Resin creeps under a clamped bolt, so a running foot needs a part that carries the bolt's 17 kN past its carbon top arm. The arm is 11 mm thick with a 16.5 mm hole, and this part sits in it, flush with the top. Above it lies an aluminium seat bored 12.5 mm, through which a steel spigot, 12.4 mm across, reaches 6.5 mm below the arm's top. An M8 bolt comes up from a 20 mm washer on the arm's underside and screws into the spigot. The washer should just nip the laminate before it lands on this part. Rain and sweat get in; 1,000 are needed a year.

This is a stepped tube, turned from 316 stainless because it sits wet between carbon and other metals. The outside is 16.4 mm, which leaves a 0.05 mm bond line all round. For an 11 mm arm it is 10.95 mm long, so the washer squeezes the laminate by 0.05 mm and then seats on steel. One fixed length would do that only for an arm of exactly 11 mm, and cured laminate can vary by 0.2 mm or more. Each 0.05 mm of squeeze takes about 40 MPa on the 100 mm² of laminate under the washer, or 4 kN, so an arm 0.2 mm too thick would carry the whole 17 kN before the washer landed. Each sleeve is therefore turned to its own arm: 0.05 mm shorter, within 0.02 mm, than the thickness measured at the hole.

From the top it is bored 12.5 mm, 7 deep, which pilots the spigot and leaves 0.5 mm beneath it. The remaining 3.95 mm is bored only 8.4 mm for the bolt, which gives the washer a broad ring to press on.

The top rim, 13.1 mm across inside its chamfer, sets the stress: 17,000 / (π/4 × (16.4² − 13.1²)) = 222 MPa if it takes the whole pull. Annealed 316 yields at about 205, which is 17 too little, so a rim of that could settle slightly. The sleeve is therefore turned from cold-drawn 316 bar that yields at 300 MPa or more, 1.35 times the rim's stress. Lasting preload still has to be tested. Chamfers of 0.3 mm ease the sleeve into the hole and the spigot into the bore.

The model shows the sleeve for an 11 mm arm. For any other, the thickness measured at the hole goes in as ARM_T; the upper bore stays 7 deep, and only the narrow one beneath it grows or shrinks.

The model, in build123d:

```python
"""Sleeve."""

from build123d import *

ARM_T = 11  # nominal; each sleeve is turned to its own arm, measured at the hole
SLEEVE_HOLE = 16.5
BORE_D = 12.5  # in the seat and the sleeve
BOLT_HOLE = 8.4  # ISO 273 fine
SPIGOT_L, SPIGOT_ROOM = 11.5, 0.5
SLEEVE_D = SLEEVE_HOLE - 0.1  # leaves a bond line
SLEEVE_SQUEEZE = 0.05  # the sleeve is this much shorter than the top arm is thick, within 0.02
SLEEVE_EDGE = 0.3
SEAT_T = 5
SLEEVE_L = ARM_T - SLEEVE_SQUEEZE
SLEEVE_DEEP = SPIGOT_L - SEAT_T + SPIGOT_ROOM

# Bonded into the top arm. Once the washer has nipped the laminate, the rest of the bolt's pull runs through metal, from the washer
# through the sleeve to the seat (up to 220 MPa), so most of it should stay when the resin creeps.
# Turned from cold-drawn 316 bar that yields at 300 MPa or more
with BuildPart() as sleeve:
    Cylinder(SLEEVE_D / 2, SLEEVE_L, align=(Align.CENTER, Align.CENTER, Align.MAX))
    chamfer(sleeve.edges().sort_by(Axis.Z)[0], SLEEVE_EDGE)
    CounterSinkHole(BORE_D / 2, BORE_D / 2 + SLEEVE_EDGE, SLEEVE_DEEP, counter_sink_angle=90)
    Hole(BOLT_HOLE / 2)

result = sleeve.part
```
